A piston drives a gripper's wedge up and down by 9.5 mm, at 2 to 8 bar on either side. Depths count from its top face when raised; the roof is 0.5 mm above.

- Bore: 45 mm, narrowing to 44.8 mm above depth 10. Air enters its side through a 2 mm hole at depth 9.3 and must stay above the seal.
- Upper stop: a fixed 21 mm boss round the rod, face at depth 10.
- Lower stop: a ring, 40 mm inside and 45.9 mm outside, at depth 26.
- Rod: 13.94 mm, coned from depth 10 to 11.5, then a 12 mm spigot to 14 with a flat 5 mm off centre, facing 0°; M5 thread in its end.
- O-rings: 40 x 2.5 mm in the piston's rim, 5 x 1.5 mm round the screw at the rod's end.
- Spring: 35 mm outside, 2.9 mm wire, from depth 33.5 up to 1.5, pushing with 166 to 218 N.
- Fixed floor in the middle: depth 31.
- Magnetic switches at radius 26.5, at 90°, 210° and 330°.
- Life 5 million cycles; 600 pieces a year.

Boss, rod and spring all want the same height, so the piston is folded round them. A 22 mm well takes the boss, and its floor meets the upper stop. The spring stands in a ring groove round the well, under a crown 1.5 mm thick.

That crown bends to and fro at every stroke. Its inner root is therefore rounded R1.5 and the spring seat's corner R0.5. Its fatigue life has to be tested.

The rim is 44.6 mm, 0.2 mm clear of the bore all round, so only the O-ring touches. The ring's groove lies at depth 11.7 to 15, below the air hole, and the piston is relieved to 44 mm above it so that air can pass round. The height of 16.5 mm gives 9.5 mm of travel to the lower stop.

Three pockets at radius 20 hold 2 x 6 mm magnets, and the flatted socket keeps them facing the switches. I turn and mill it from 6061-T6, which does not shield the magnets, and hard-anodise it.

The part in CadQuery (millimetres):

```python
"""Piston: z runs up from its top face. BOSS_Z, ROOF, ROD_END and PISTON_TOP count up from the gripper's underside, 35 mm below that face when raised."""

import math
import cadquery as cq

JAW_ANGLES = (90, 210, 330)
LEAD_IN = 0.3
SOCKET_HEAD = 2.24  # of an ISO 10642 screw, in diameters
BOSS_Z = 25
ROOF = 35.5
SPIGOT_D, SPIGOT_L, SPIGOT_FLAT, SPIGOT_CORNER_R, ROD_LEAD = 12, 2.5, 5, 2, 1.5
ROD_M = 5
ROD_END = BOSS_Z - ROD_LEAD - SPIGOT_L
PISTON_TOP = ROOF - 0.5
PISTON_D, PISTON_H, CROWN_T = 44.6, 16.5, 1.5  # the rod carries it clear of the bore, which only its seal touches
RELIEVED_D, RELIEVED_H, RELIEVED_LEAD = 44, 10.7, 1  # air from the closing port passes round this
PISTON_GROOVE_D = 40.6
PISTON_GROOVE_W = 3.3
PISTON_GROOVE_Z = -15
WELL_D, CUP_D, CUP_H, LEAD_SEAT_D = 22, 26, 13, 14.4  # the rod's lead-in cone lies in LEAD_SEAT_D, outside its guide
WELL_DEPTH, SOCKET_DEPTH = PISTON_TOP - BOSS_Z, PISTON_TOP - ROD_END
HUB_D = 17
HUB_H = 20
HUB_HOLE_D = 5.3
HUB_SINK_D = SOCKET_HEAD * ROD_M
CUP_R, WELL_R = 1.5, 0.4  # rounded roots of cup, hub and well, which every stroke bends to and fro
JOINT_SEAT_D = 8.6
JOINT_SEAT_DEPTH = 1.2
MAGNET_R = 20
MAGNET_POCKET_D = 2.1
MAGNET_DEPTH = 10.5
SPRING_SEAT_D = 36
SPRING_SEAT_R = 0.5  # outer corner of the spring's seat


def polar(radius, angle):
    return radius * math.cos(math.radians(angle)), radius * math.sin(math.radians(angle))


def corner_at(x, y):
    return cq.selectors.NearestToPointSelector((x, y, 0))


def flatted_circle(play=0.0):
    """The rod's spigot and the piston's socket: a circle with one flat that clocks the magnets."""
    return (
        cq.Sketch()
        .circle((SPIGOT_D - play) / 2)
        .push([(SPIGOT_FLAT - play / 2 + SPIGOT_D / 2, 0)])
        .rect(SPIGOT_D, SPIGOT_D, mode="s")
        .reset()
        .vertices(">X")
        .fillet(SPIGOT_CORNER_R)
        .reset()
    )


rim, well, seat, groove_top = PISTON_D / 2, WELL_D / 2, SPRING_SEAT_D / 2, PISTON_GROOVE_Z + PISTON_GROOVE_W
socket_top = SPIGOT_L - SOCKET_DEPTH
outline = [
    (0, socket_top), (LEAD_SEAT_D / 2, socket_top), (LEAD_SEAT_D / 2, -WELL_DEPTH), (well, -WELL_DEPTH), (well, -LEAD_IN), (well + LEAD_IN, 0),
    (RELIEVED_D / 2 - LEAD_IN, 0), (RELIEVED_D / 2, -LEAD_IN), (RELIEVED_D / 2, RELIEVED_LEAD - RELIEVED_H), (rim, -RELIEVED_H),
    (rim, groove_top), (PISTON_GROOVE_D / 2, groove_top), (PISTON_GROOVE_D / 2, PISTON_GROOVE_Z), (rim, PISTON_GROOVE_Z),
    (rim, LEAD_IN - PISTON_H), (rim - LEAD_IN, -PISTON_H), (seat + LEAD_IN, -PISTON_H), (seat, LEAD_IN - PISTON_H),
    (seat, -CROWN_T), (CUP_D / 2, -CROWN_T), (CUP_D / 2, -CUP_H), (HUB_D / 2, -CUP_H), (HUB_D / 2, -HUB_H), (0, -HUB_H),
]
section = (
    cq.Sketch()
    .polygon(outline + outline[:1])
    .vertices(corner_at(CUP_D / 2, -CROWN_T)).fillet(CUP_R).reset()
    .vertices(corner_at(HUB_D / 2, -CUP_H)).fillet(CUP_R).reset()
    .vertices(corner_at(seat, -CROWN_T)).fillet(SPRING_SEAT_R).reset()
    .vertices(corner_at(well, -WELL_DEPTH)).fillet(WELL_R).reset()
)

piston = cq.Workplane("XZ").placeSketch(section).revolve(360, (0, 0, 0), (0, 1, 0))

# socket for the rod's spigot, with a lead-in round its mouth
piston = (
    piston.copyWorkplane(cq.Workplane("XY", origin=(0, 0, socket_top)))
    .placeSketch(flatted_circle())
    .cutBlind(-SPIGOT_L)
)
piston = (
    piston.edges()
    .filter(lambda e: abs(e.Center().z - socket_top) < 0.01 and e.BoundingBox().xmax < (SPIGOT_D + LEAD_IN) / 2)
    .chamfer(LEAD_IN)
)

# joint seat, screw hole and magnet pockets
piston = piston.copyWorkplane(cq.Workplane("XY")).hole(JOINT_SEAT_D, SOCKET_DEPTH + JOINT_SEAT_DEPTH)
piston = (
    piston.faces("<Z")
    .workplane(origin=(0, 0, -HUB_H))
    .cskHole(HUB_HOLE_D, HUB_SINK_D, 90, HUB_H)
)
piston = (
    piston.copyWorkplane(cq.Workplane("XY"))
    .pushPoints([polar(MAGNET_R, a) for a in JAW_ANGLES])
    .cskHole(MAGNET_POCKET_D, MAGNET_POCKET_D + 2 * LEAD_IN, 90, MAGNET_DEPTH)
)

result = piston
```
